A servo motor needs 3,000 shafts a year. They turn at 5,000 rpm, carry 35 N m at the output end with 650 N sideways at station −25, and take 21 N m from a brake at the tail. Stations run rearward from the flange face. The output end is 24 k6 from −50 to 0, with an 8 mm key 32 long and an M8 centre thread. A lip seal runs on 25 mm at 2.5 to 9.5, and a 6205 bearing sits at 14 to 29 with a circlip in front. The rotor stack (bore 28, 8 mm key) fills 60 to 190 and may vary by 1.5 mm; an M28 × 1.5 nut clamps it. Then come a 6204 bearing at 225 to 239, a resolver (bore 17, 3 mm key, M17 × 1 nut) at 246 to 266, and a brake hub (bore 15, 5 mm key, two circlips) at 306.5 to 330.5. The cover's inside is at 337.

The diameters step down both ways from one 31 mm collar. It is the shoulder for the front bearing on one side and for the rotor on the other, so everything slides on from its own end. A 26 mm waist gives the rear bearing its shoulder. The shaft is 384 mm long and ends 3 mm short of the cover.

I turn it from C45, mill the keyways, harden the seal's track and grind the seats. Reliefs 2 mm wide and 0.25 deep let the wheel run out at the ground shoulders. All four keyways face the same way, so they can be milled in one setting.

The tail is the most stressed section. Its keyway, 3 mm deep, leaves a 12 mm circle, which sees 62 MPa of shear at 21 N m. The output keyway leaves 20 mm and sees 22 MPa at 35 N m.

The relief of the M28 thread starts 1.5 mm ahead of the nut's nominal place, so that the nut can follow a short stack.

The model, in build123d:

```python
"""Shaft."""

import functools
import math
from build123d import *

SPIGOT_L = 7
LEAD_IN = 0.5
TAP_DRILL = {3: 2.5, 4: 3.3, 5: 4.2, 6: 5, 8: 6.8}
BELL_Z = 230
REAR_Z = 288
FRONT_BEARING = (25, 52, 15)  # 6205
FRONT_BEARING_Z = 14
RETAINER_Z = FRONT_BEARING_Z + FRONT_BEARING[2]
STACK_Z, STACK_L = 65, 120
ROTOR_SEAT = 28
END_RING_T = 5
ROTOR_NUT, ROTOR_NUT_PITCH = (ROTOR_SEAT, 42, 7, 5, 2), 1.5  # DIN 70852 M28 x 1.5: thread, outside, thick, and its slots' width and depth
ROTOR_NUT_Z = STACK_Z + STACK_L + END_RING_T
TAKE_UP = 1.5  # the nut clamps a stack that is this much too short or too long
WALL_T = 4
REAR_BEARING = (20, 47, 14)  # 6204
REAR_BEARING_Z = BELL_Z - 5
RESOLVER_Z = 246
RESOLVER_L = 20
RESOLVER_BORE = 17
RESOLVER_NUT, RESOLVER_NUT_PITCH = (RESOLVER_BORE, 28, 5, 4, 2), 1  # DIN 981 KM3
RESOLVER_NUT_Z = RESOLVER_Z + RESOLVER_L
WALL_Z = REAR_Z - SPIGOT_L
POT_L = 30
BRAKE_GAP = 0.25  # set again when it has worn to 0.45
ARMATURE_T = 6
POT_Z = WALL_Z + WALL_T
POLE_Z = POT_Z + POT_L
ARMATURE_Z = POLE_Z + BRAKE_GAP
HEX_L = 8
BRAKE_HUB_L = 24
BRAKE_HUB_CLEAR = 1.25  # from the hexagon to the armature: room for the body's tolerances, its growth in heat and the linings' wear
BRAKE_HUB_END = ARMATURE_Z + ARMATURE_T + BRAKE_HUB_CLEAR + HEX_L
BRAKE_HUB_Z = BRAKE_HUB_END - BRAKE_HUB_L
SHAFT_END_D, SHAFT_END_L = 24, 50  # IEC 60072 shaft end 24 k6 x 50
DRAW_D, DRAW_THREAD, DRAW_DEPTH, DRAW_SINK, DRAW_CONE_D = 8, 19, 25, (8.4, 6), 12.2  # DIN 332-D M8 centre hole, by which hubs are drawn on
SEAT_PRESS, SEAT_PLAY = 0.01, 0.02
COLLAR_D, WAIST_D, HUB_SEAT_D = 31, 26, 15
CLIP_GROOVE = 23.9
CLIP_SLOT = 1.3
HUB_CLIP_GROOVE = 14.3
HUB_CLIP_SLOT = 1.1
RELIEF_W, RELIEF = 2, 0.25  # at each ground shoulder
SHAFT_THREADS = [  # diameter, pitch, from station, to station; each begins with a relief two pitches wide
    (ROTOR_SEAT, ROTOR_NUT_PITCH, ROTOR_NUT_Z - TAKE_UP, ROTOR_NUT_Z + ROTOR_NUT[2] + 2 * TAKE_UP),
    (RESOLVER_BORE, RESOLVER_NUT_PITCH, RESOLVER_NUT_Z - 0.5, RESOLVER_NUT_Z + RESOLVER_NUT[2] + 2)]
SHAFT_TAIL = BRAKE_HUB_END + 3.5
CENTRE_D = 4
KEY_SIZES = {8: (7, 4, 3.3), 5: (5, 3, 2.3), 3: (3, 1.8, 1.4)}  # DIN 6885, by width: height, depth in the shaft, depth in the hub
KEY_B, BRAKE_KEY_B, RESOLVER_KEY_B = KEY_SIZES
KEY_H, KEY_SHAFT, KEY_HUB = KEY_SIZES[KEY_B]
OUTPUT_KEY = (-31, 32, SHAFT_END_D, KEY_B)  # middle, length, shaft, width
ROTOR_KEY = (STACK_Z + STACK_L / 2, 110, ROTOR_SEAT, KEY_B)
RESOLVER_KEY = (RESOLVER_Z + RESOLVER_L / 2, 10, RESOLVER_BORE, RESOLVER_KEY_B)  # clocks the resolver to the magnets
BRAKE_KEY = (BRAKE_HUB_Z + BRAKE_HUB_L / 2, 20, HUB_SEAT_D, BRAKE_KEY_B)
HANGING = (Align.CENTER, Align.CENTER, Align.MAX)


def slope(angle):
    return math.tan(math.radians(angle))


def outline(points, plane=Plane.XY):
    """A face through points (u, v); a third number rounds that corner."""
    with BuildSketch(plane) as face:
        Polygon(*[p[:2] for p in points], align=None)
        for p in points:
            if len(p) > 2:
                fillet(face.vertices().sort_by_distance((*p[:2], 0))[0], p[2])
    return face.sketch


def section(points):
    """The half section of a round piece, through points (r, z)."""
    return outline(points, Plane.XZ)


@functools.cache
def drilled(d, depth, thread=0, thread_depth=0):
    """A blind hole with its drill point, down from z = 0, and the thread in it."""
    with BuildPart() as hole:
        revolve(section([(0, 0), (d / 2, 0), (d / 2, -depth), (0, -depth - d / 2 * slope(20))]), Axis.Z)
        if thread:
            Cylinder(thread / 2, thread_depth, align=HANGING)
    return hole.part


def tapped(d, thread_depth, depth):
    return drilled(TAP_DRILL[d], depth, d, thread_depth)


def facing_front(z):
    """The plane at z whose holes run to the rear."""
    return Plane((0, 0, z), x_dir=(1, 0, 0), z_dir=(0, 0, -1))


SHAFT_STEPS = [  # diameter, up to station
    (SHAFT_END_D + SEAT_PRESS, 0), (FRONT_BEARING[0] + SEAT_PRESS, RETAINER_Z), (COLLAR_D, STACK_Z - END_RING_T), (ROTOR_SEAT, SHAFT_THREADS[0][3]),
    (WAIST_D, REAR_BEARING_Z), (REAR_BEARING[0] + SEAT_PRESS, RESOLVER_Z), (RESOLVER_BORE - SEAT_PLAY, SHAFT_THREADS[1][3]), (HUB_SEAT_D - SEAT_PLAY, SHAFT_TAIL)]


def shaft_contour():
    """The outline from the front end to the tail, as ground, without its grooves."""
    points, tail = [(SHAFT_END_D / 2 - 1, -SHAFT_END_L), (SHAFT_STEPS[0][0] / 2, 1 - SHAFT_END_L)], SHAFT_STEPS[-1][0] / 2
    for (d, z), (next_d, _) in zip(SHAFT_STEPS, SHAFT_STEPS[1:]):
        small, large = sorted((d / 2, next_d / 2))
        way, edge = (1 if next_d > d else -1), min(LEAD_IN, large - small - 0.7)
        ramp = edge <= 0 or z in [end for *_, end in SHAFT_THREADS]  # a low step, and the start of a thread
        step = [(small, z), (large, z + way * 2 * (large - small))] if ramp else [(small, z), (large - edge, z), (large, z + way * edge)]
        points += step[::way]
    return [*points, (tail, SHAFT_TAIL - 0.8), (tail - 0.8, SHAFT_TAIL)]


SHAFT_GROOVES = [  # from station, width, floor diameter: reliefs at the ground shoulders and the threads, and three circlip grooves
    (-RELIEF_W, RELIEF_W, SHAFT_END_D - 2 * RELIEF), (RETAINER_Z - RELIEF_W, RELIEF_W, FRONT_BEARING[0] - 2 * RELIEF), (STACK_Z - END_RING_T, RELIEF_W, ROTOR_SEAT - 2 * RELIEF),
    (REAR_BEARING_Z, RELIEF_W, REAR_BEARING[0] - 2 * RELIEF), (RESOLVER_Z, RELIEF_W, RESOLVER_BORE - 2 * RELIEF), (SHAFT_THREADS[1][3], RELIEF_W, HUB_SEAT_D - 2 * RELIEF),
    *[(start, 2 * pitch, d - 1.6 * pitch) for d, pitch, start, _ in SHAFT_THREADS],
    (FRONT_BEARING_Z - CLIP_SLOT, CLIP_SLOT, CLIP_GROOVE), (BRAKE_HUB_Z - HUB_CLIP_SLOT, HUB_CLIP_SLOT, HUB_CLIP_GROOVE), (BRAKE_HUB_END, HUB_CLIP_SLOT, HUB_CLIP_GROOVE)]
KEYS = [OUTPUT_KEY, ROTOR_KEY, RESOLVER_KEY, BRAKE_KEY]


def key_seat(middle, length, shaft, width):
    """The floor of a keyway in the shaft; the keyways lie toward +X."""
    return Plane((shaft / 2 - KEY_SIZES[width][1], 0, middle), x_dir=(0, 0, 1), z_dir=(1, 0, 0))


with BuildPart() as shaft:
    revolve(section([(0, DRAW_CONE_D / 2 / slope(30) - SHAFT_END_L), (DRAW_CONE_D / 2, -SHAFT_END_L), *shaft_contour(),
                     (CENTRE_D / 2, SHAFT_TAIL), (0, SHAFT_TAIL - CENTRE_D / 2 / slope(30))]), Axis.Z)
    with Locations(facing_front(-SHAFT_END_L)):
        add(tapped(DRAW_D, DRAW_THREAD, DRAW_DEPTH), mode=Mode.SUBTRACT)
        add(drilled(*DRAW_SINK), mode=Mode.SUBTRACT)
    for z, width, d in SHAFT_GROOVES:
        revolve(section([(d / 2, z), (COLLAR_D, z), (COLLAR_D, z + width), (d / 2, z + width)]), Axis.Z, mode=Mode.SUBTRACT)
    for key in KEYS:
        with BuildSketch(key_seat(*key)):
            SlotOverall(key[1], key[3])
        extrude(amount=KEY_H, mode=Mode.SUBTRACT)

result = shaft.part
```
